Between a robot vacuum's fan and its removable dust case, a gap must be closed against 3 kPa of suction each time the owner puts the case back. On the fan's side stands a rectangular rim with an opening of 55 x 29 mm and a land 3 mm wide all round; the case's flat face comes to rest parallel to it, 2.15 mm away. Both lean 5° from the upright, and the case slides straight down into place. The closing push on the case should stay below 4 N, and the yearly need is 60,000.

Soft open-cell sealing foam suits a gap that opens and closes often and varies with two large mouldings. It is 3 mm thick and is squeezed by 0.85 mm, so it still touches if the gap turns out half a millimetre too wide.

The frame follows the land exactly, 61 x 35 mm outside and 55 x 29 mm inside, so no foam hangs into the air stream. Its area is about 530 mm². At some 5 kPa for this squeeze, it pushes back with 530 x 0.005 = 2.7 N, square to the land. The hand pushes down, against the wedge's share of 2.7 x sin 5° = 0.2 N and against friction. Even with a coefficient of friction of 1 on the foam and 0.3 on the case's far side, that makes 0.2 + 2.7 + 0.8 = 3.7 N, under the limit.

The lean helps it last. The case only meets the foam in the final 0.85/sin 5° = 10 mm of its way down, so the foam is rubbed over that length and not over the whole way in.

A flat frame of even thickness can be die cut from sheet, and its rounded corners leave no thin points to tear. It is glued to the fan's rim, where the owner doesn't handle it.

CAD program (CadQuery, mm):

```python
"""Inlet seal."""

import cadquery as cq

FILTER_W = 56
FILTER_H = 30
SEAL_W = 3
SEAL_T = 3
FUNNEL_LESS = 0.5


def filter_plan(grow=0):
    return (
        cq.Sketch()
        .rect(FILTER_W + 2 * grow, FILTER_H + 2 * grow)
        .vertices()
        .fillet(2 + grow)
        .reset()
    )


opening = cq.Workplane("XY").placeSketch(filter_plan(-FUNNEL_LESS)).extrude(SEAL_T)

seal = (
    cq.Workplane("XY")
    .placeSketch(filter_plan(SEAL_W - FUNNEL_LESS))
    .extrude(SEAL_T)
    .cut(opening)
)

result = seal
```
